In a self-driving lobby guide, this member joins the floor plate to the top plate, 220 mm higher, on the battery's left, and carries electronics. Measure x forward from the drive axle, y left from the centreline and z up from the floor plate. The battery's tray, a 4 mm sheet on the floor plate, reaches y 95, and the battery on it y 88. M6 screws lie at y 117: into the floor plate at x -155, -20 and 125 from above and -340 from below; from the top plate at x -343, -325, -307, -240, -90, 55 and 148, of which the first three together bring 530 N from the screen. A castor sweeps 68 mm round x -285, y 198, and needs a circle of 70 mm radius free. A cross-brace takes M5 screws at x -309, z 108 and 198. Outside sit a power board (six M3, 162 x 102, centre x -90, z 136) and a converter (four M4, 120 x 55, centre x 92, z 118). Plugs 35 mm across must pass through. We need 300 a year, for indoor use.

One folded channel does all of this without a tool of its own: S235, 3 mm, laser-cut, 519 mm long and 220 high. The flat web stands at y 97, 2 mm clear of the tray. The 33 mm flanges point outward, so the electronics sit between them.

- **Screen load:** 530 N acts 17 mm from the web. Spread over about 65 mm of flange, that is 530 x 17 / 98 = 92 MPa. Nearly all of a pull, 490 N, leaves through the one foot screw at x -340, where about 31 mm of flange bears it: 490 x 17 / 47 = 177 MPa. S235 yields at 235, so both hold.
- **Threads:** 3 mm is thin for M6, so the top flange and the rear foot have holes for clinch nuts, as have the converter's fixings. The M3 threads are cut straight into the web.
- **Access:** 14 mm holes in the top flange let a key down to the three floor screws before the power board and the converter go in. Later these stand in its way, and must come off first.
- **Castor:** its free circle reaches y 128, so the lower flange is scalloped by 2 mm.
- **Cables:** a 45 mm hole takes a grommet that passes the plugs, a 30 mm hole takes a smaller one, and nine pairs of slots hold ties.

The part in CadQuery (millimetres):

```python
"""Left rail. It is built with y = 0 on the web's inner face, 97 left of the centreline, and z = 0 on the floor plate. Heights among the constants count from the ground, 27 lower."""

import cadquery as cq

SKIRT_Z = 27
GROOVE_Z = 252
CLEAR = {3: 3.4, 4: 4.5, 5: 5.5, 6: 6.6, 8: 9}
CLINCH_HOLE = {4: 5.4, 6: 8.75}
GROMMET = 30
WIDE_GROMMET = 45
TIE_SLOT = (8, 5)
TIE_PITCH = 12
TOP_T = 5
TOP_Z = GROOVE_Z - TOP_T
REAR_CASTOR_X = -285
REAR_CASTOR_Y = 198
CASTOR_WELL = 140
RAIL_T, RAIL_R, RAIL_Y, RAIL_W = 3, 3, 97, 33
RAIL_X0, RAIL_X1, RAIL_HEEL_X = -354, 165, -340
RAIL_TIES = [(x, 48) for x in (-330, -255, -180, -60, 10, 153)] + [(x, 226) for x in (-160, -60, 70)]  # x, z
RAIL_SCREW_Y, RAIL_FOOT_X, RAIL_TOP_X, ACCESS_D = 117, (-155, -20, 125), (-240, -90, 55, 148), 14
BULKHEAD_X = -285
BULKHEAD_SCREWS = [(BULKHEAD_X - 24, z) for z in (135, 225)]  # x, z
RAIL_GROMMET, RAIL_PLUG_WAY = (24, 216), (-220, 205)  # x, z
FOOT_SCREW_X = (-343, -325, -307)
EAR = 10
PCB_HOLE_IN = 4
CONVERTER = (110, 75)
POWER_BOARD = (170, 110)
SIDES = (-1, 1)


def grid(dx, dy):
    return [(i * dx / 2, j * dy / 2) for i in SIDES for j in SIDES]


def web(points, place=(0, 0)):
    """Points round a place on the web, with heights from the floor plate."""
    return [(place[0] + x, place[1] + z - SKIRT_Z) for x, z in points]


def flange(xs):
    """Points on the screw line of a flange."""
    return [(x, RAIL_SCREW_Y - RAIL_Y) for x in xs]


CONVERTER_HOLES = grid(CONVERTER[0] + EAR, CONVERTER[1] - 2 * EAR)
POWER_HOLES = grid(POWER_BOARD[0] - 2 * PCB_HOLE_IN, POWER_BOARD[1] - 2 * PCB_HOLE_IN) + [(0, s * (POWER_BOARD[1] / 2 - PCB_HOLE_IN)) for s in SIDES]
POWER_PLACE, CONVERTER_PLACE = (-90, 163), (92, 145)  # x, z

height = TOP_Z - SKIRT_Z
length = RAIL_X1 - RAIL_X0

# Bent channel, open towards +y
inside = (
    cq.Workplane("XY")
    .box(length, RAIL_W, height - 2 * RAIL_T, centered=False)
    .edges("|X and <Y")
    .fillet(RAIL_R)
    .translate((RAIL_X0, RAIL_T, RAIL_T))
)
channel = (
    cq.Workplane("XY")
    .box(length, RAIL_W, height, centered=False)
    .edges("|X and <Y")
    .fillet(RAIL_R + RAIL_T)
    .translate((RAIL_X0, 0, 0))
    .cut(inside)
)

# Web
ties = [(x, z + s * TIE_PITCH / 2) for x, z in RAIL_TIES for s in SIDES]
channel = (
    channel.copyWorkplane(cq.Workplane("XZ"))
    .pushPoints(web(BULKHEAD_SCREWS))
    .circle(CLEAR[5] / 2)
    .cutBlind(-RAIL_T)
    .pushPoints(web(ties))
    .slot2D(*TIE_SLOT)
    .cutBlind(-RAIL_T)
    .pushPoints(web([RAIL_GROMMET]))
    .circle(GROMMET / 2)
    .cutBlind(-RAIL_T)
    .pushPoints(web([RAIL_PLUG_WAY]))
    .circle(WIDE_GROMMET / 2)
    .cutBlind(-RAIL_T)
    .pushPoints(web(CONVERTER_HOLES, CONVERTER_PLACE))
    .circle(CLINCH_HOLE[4] / 2)
    .cutBlind(-RAIL_T)
    .pushPoints(web(POWER_HOLES, POWER_PLACE))
    .circle(3 / 2)
    .cutBlind(-RAIL_T)
)

# Bottom flange
channel = (
    channel.copyWorkplane(cq.Workplane("XY"))
    .pushPoints([(REAR_CASTOR_X, REAR_CASTOR_Y - RAIL_Y)])
    .circle(CASTOR_WELL / 2)
    .cutBlind(RAIL_T)
    .pushPoints(flange(RAIL_FOOT_X))
    .circle(CLEAR[6] / 2)
    .cutBlind(RAIL_T)
    .pushPoints(flange([RAIL_HEEL_X]))
    .circle(CLINCH_HOLE[6] / 2)
    .cutBlind(RAIL_T)
)

# Top flange
channel = (
    channel.copyWorkplane(cq.Workplane("XY", origin=(0, 0, height)))
    .pushPoints(flange(RAIL_FOOT_X))
    .circle(ACCESS_D / 2)
    .cutBlind(-RAIL_T)
    .pushPoints(flange(RAIL_TOP_X + FOOT_SCREW_X))
    .circle(CLINCH_HOLE[6] / 2)
    .cutBlind(-RAIL_T)
)

result = channel
```
